This is one side wall of a rover's sensor tower. x runs outward from the centre plane, y to the rear, and z up from the top of the deck rail.

The rail, 40 mm wide, is centred at x = 115. M5 slot nuts hold the wall at y = -148 and 100, and a straight driver must reach both screws from above with the tower complete. A tray hangs there on M3 screws at y = -88 and 156. A vent panel lies outside, its back in a plane leaning 28° that passes x = 97 at z = 78. M3 screws for it and the shelf behind sit 11 mm down that slope at y = -82, -46, 20 and 98. The panel's third M3 screw is 73.5 mm down at y = -112. The roof's underside is at z = 171, with M3 screws at x = 86.5, y = -84 and 94.

This wall takes half of a 100 N sideways push on the roof. Make 200 a year.

Foot, slope, upright and roof flange follow one another, so a single 2 mm sheet of 5052-H32 can be cut and folded through all four.

The slope leans over the foot and would cover the rear M5 screw. A large window lets the driver pass. The front edge slants backwards, which leaves the front screw open. A second window lies behind the vent panel.

Above the shelf only two posts, 11 mm wide, and a head rail remain. Each post takes 25 N over 74.5 mm of free height: 25 × 74.5 / 2 = 930 N mm over 7.3 mm³, about 127 MPa. 5052-H32 yields near 190.

The roof flange turns inward, with holes for pressed-in M3 nuts, so the roof's screws go in from above.

The part in CadQuery (millimetres):

```python
"""Right frame: the left one is drawn first, then mirrored, so outward is -x in the result."""

from math import cos, radians, sin, tan
import cadquery as cq

ALU = 2
CLEAR = {3: 3.4, 4: 4.5, 5: 5.5, 6: 6.6}
CLINCH_HOLE = {3: 4.2, 4: 5.4, 5: 6.4}
FLOOR_Z = 115
TUB_H = 112
SHELL_Z = FLOOR_Z + TUB_H
DECK_Z = SHELL_Z + ALU
RAIL_X = 115
RAIL_W = 40
RAIL_H = 17
FOOT_Z = DECK_Z + RAIL_H
FRAME_X = 97
FRAME_LEAN = 28
SHELF_Z = 324
TOP_Z = 419
FRAME_FOOT_Y, FRAME_TOP_Y, FRAME_SHOULDER_Y, FRAME_POST_W = (-163, 169), (-97, 108), 131, 11
FRAME_WINDOWS = [[(-128, 68), (-87, 68), (-50, 17), (-91, 17)], [(-62, 70), (146, 70), (118, 17), (-22, 17)]]
VENT_TOP_SCREWS = (-82, -46)
VENT_LOW_SCREW = (-112, 73.5)
SHELF_SCREWS, SHELF_SCREW_DOWN = (20, 98), 11
FRONT_FOOT_Y = -148
REAR_FOOT_Y, TRAY_SCREWS = 100, (-88, 156)  # the driver reaches the rear foot screws through the frames' windows
TOP_SCREW_X, TOP_SCREW_Y = 86.5, (-84, 94)


def setback(angle, radius):
    """From the sharp corner of two faces to where their bend begins."""
    return radius * tan(radians(angle) / 2)


def bend(x, z, start, end, ys, t):
    """A bend along y about the axis at x, z, between two angles seen in the xz plane."""

    def at(radius, angle):
        return x + radius * cos(radians(angle)), z + radius * sin(radians(angle))

    middle = (start + end) / 2
    return (
        cq.Workplane("XZ", origin=(0, ys[1], 0))
        .moveTo(*at(t, start))
        .lineTo(*at(2 * t, start))
        .threePointArc(at(2 * t, middle), at(2 * t, end))
        .lineTo(*at(t, end))
        .threePointArc(at(t, middle), at(t, start))
        .close()
        .extrude(ys[1] - ys[0])
    )


SLOPE_SCREWS = [(y, SHELF_SCREW_DOWN) for y in (*VENT_TOP_SCREWS, *SHELF_SCREWS)]


def make_left_frame():
    t, rise, (y0, y1), (top0, top1) = ALU, SHELF_Z - FOOT_Z, FRAME_FOOT_Y, FRAME_TOP_Y
    heel = FRAME_X + rise * tan(radians(FRAME_LEAN)) - setback(90 + FRAME_LEAN, 2 * t)
    kink, low = setback(FRAME_LEAN, t), rise / cos(radians(FRAME_LEAN)) - setback(90 + FRAME_LEAN, 2 * t)
    cage_h, span = TOP_Z - 3 * t - SHELF_Z - kink, top1 - top0
    cage_z, middle = rise + kink, (top0 + top1) / 2
    rail_edge = RAIL_X - RAIL_W / 2

    foot = (
        cq.Workplane("XY")
        .moveTo((rail_edge + heel) / 2, (y0 + y1) / 2)
        .rect(heel - rail_edge, y1 - y0)
        .extrude(t)
        .edges("|Z and <X")
        .fillet(5)
        .pushPoints([(RAIL_X, y) for y in (FRONT_FOOT_Y, REAR_FOOT_Y)])
        .circle(CLEAR[5] / 2)
        .cutThruAll()
        .pushPoints([(RAIL_X, y) for y in TRAY_SCREWS])
        .circle(CLEAR[3] / 2)
        .cutThruAll()
    )

    # the outside of the leaning panel, from its upper corner: x runs along y, y down the slope, z inward
    slope = cq.Plane(
        origin=(FRAME_X, 0, rise),
        xDir=(0, 1, 0),
        normal=(-cos(radians(FRAME_LEAN)), 0, -sin(radians(FRAME_LEAN))),
    )
    shoulder = (FRAME_SHOULDER_Y, kink + 2)
    points = [(y0, low), (y1, low), shoulder, (top1, kink + 2), (top1, kink), (top0, kink)]
    outline = (
        cq.Sketch()
        .polygon([*points, points[0]])
        .vertices(cq.selectors.NearestToPointSelector((*shoulder, 0)))
        .fillet(4)
        .reset()
    )
    panel = cq.Workplane(slope).placeSketch(outline).extrude(t)
    for window in FRAME_WINDOWS:
        opening = cq.Sketch().polygon([*window, window[0]]).vertices().fillet(3).reset()
        panel = panel.cut(cq.Workplane(slope).placeSketch(opening).extrude(t))
    panel = panel.cut(cq.Workplane(slope).pushPoints(SLOPE_SCREWS).circle(CLEAR[3] / 2).extrude(t))
    panel = panel.cut(cq.Workplane(slope).pushPoints([VENT_LOW_SCREW]).circle(CLINCH_HOLE[3] / 2).extrude(t))

    # the two upper posts and their head rail
    posts = cq.Workplane("YZ", origin=(FRAME_X - t, middle, cage_z + cage_h / 2))
    cage = posts.rect(span, cage_h).extrude(t).cut(
        cq.Workplane("YZ", origin=(FRAME_X - t, middle, cage_z + cage_h / 2))
        .rect(span - 2 * FRAME_POST_W, cage_h - 14)
        .extrude(t)
        .edges("|X")
        .fillet(4)
    )

    head_x = FRAME_X - 2 * t
    flange = (
        cq.Workplane("XY", origin=(0, 0, TOP_Z - 2 * t - FOOT_Z))
        .moveTo(head_x - 12 / 2, middle)
        .rect(12, span)
        .extrude(t)
        .edges("|Z and <X")
        .fillet(2)
        .pushPoints([(TOP_SCREW_X, y) for y in TOP_SCREW_Y])
        .circle(CLINCH_HOLE[3] / 2)
        .cutThruAll()
    )

    return (
        foot.union(bend(heel, 2 * t, -90, FRAME_LEAN, FRAME_FOOT_Y, t))
        .union(panel)
        .union(bend(FRAME_X + t, cage_z, 180 + FRAME_LEAN, 180, FRAME_TOP_Y, t))
        .union(cage)
        .union(bend(head_x, cage_z + cage_h, 0, 90, FRAME_TOP_Y, t))
        .union(flange)
    )


result = make_left_frame().mirror("YZ")
```
